Folding links keep a helicopter's two swashplate rings in step with mast and frame, and this small joint piece connects each link to a ball joint; with two per aircraft, 80 are needed a year. The ball joint has an M6 stud with a jam nut; the stud reaches 14 mm into the knuckle and its ball stands 22 mm beyond the knuckle's face, while a 5 mm hardened pin crosses the knuckle 46 mm from the ball and turns in a fork with a 12.2 mm gap. The ball carries up to 50 N sideways, along the pin, outdoors and with constant vibration.

The two interfaces leave little to invent: a stud at one end, a pin at the other. A length of 12 mm square bar in 6061-T6 fills the 12.2 mm fork with 0.1 mm a side, so one of the fork's cheeks takes the 50 N push. Its moment, 50 N × 46 mm = 2.3 N m, goes through the pin, which has less play in the fork than the bar has. Across the 12.2 mm gap that is at most 190 N at each cheek, or 10 MPa of shear in the pin, which is small for hardened steel.

The pin lies 24 mm from the face, because the ball takes up 22 of the 46 mm. With 6 mm beyond the pin the piece is 30 mm long. The M6 thread is 16 mm deep and its drill stops at 18, which leaves 3.5 mm before the pin's hole.

That hole is reamed 0.02 mm under size, so the pin is pressed in here and turns in the fork. Two saw cuts and two holes make the part; tumbling breaks its edges before anodising.

CAD program (FreeCAD, mm):

```python
"""Scissor knuckle."""

import FreeCAD as App
import Part
from FreeCAD import Vector

PITCH = {3: 0.5, 4: 0.7, 5: 0.8, 6: 1, 8: 1.25, 10: 1.5, 12: 1.75, 16: 2}
PRESS = 0.02


def tapped(size, depth, point, direction):
    """Blind threads, each with two pitches of tap drill below it."""
    thread = Part.makeCylinder(size / 2, depth, point, direction)
    drill = Part.makeCylinder(round(size - PITCH[size], 1) / 2, depth + 2 * PITCH[size], point, direction)
    return [thread, drill]


ROD_END_OUT = 22
SCISSOR_LINKS = (40, 46)
LUG = 12
SCISSOR_PIN = (5, 24)

KNUCKLE_PIN = ROD_END_OUT - SCISSOR_LINKS[1]

height = LUG / 2 - KNUCKLE_PIN
knuckle = Part.makeBox(LUG, LUG, height, Vector(-LUG / 2, -LUG / 2, -height))
for tool in tapped(6, 16, Vector(0, 0, 0), Vector(0, 0, -1)):
    knuckle = knuckle.cut(tool)
pin_hole = Part.makeCylinder(
    (SCISSOR_PIN[0] - PRESS) / 2, LUG, Vector(0, LUG / 2, KNUCKLE_PIN), Vector(0, -1, 0)
)
knuckle = knuckle.cut(pin_hole)

result = knuckle
Part.show(result)
```
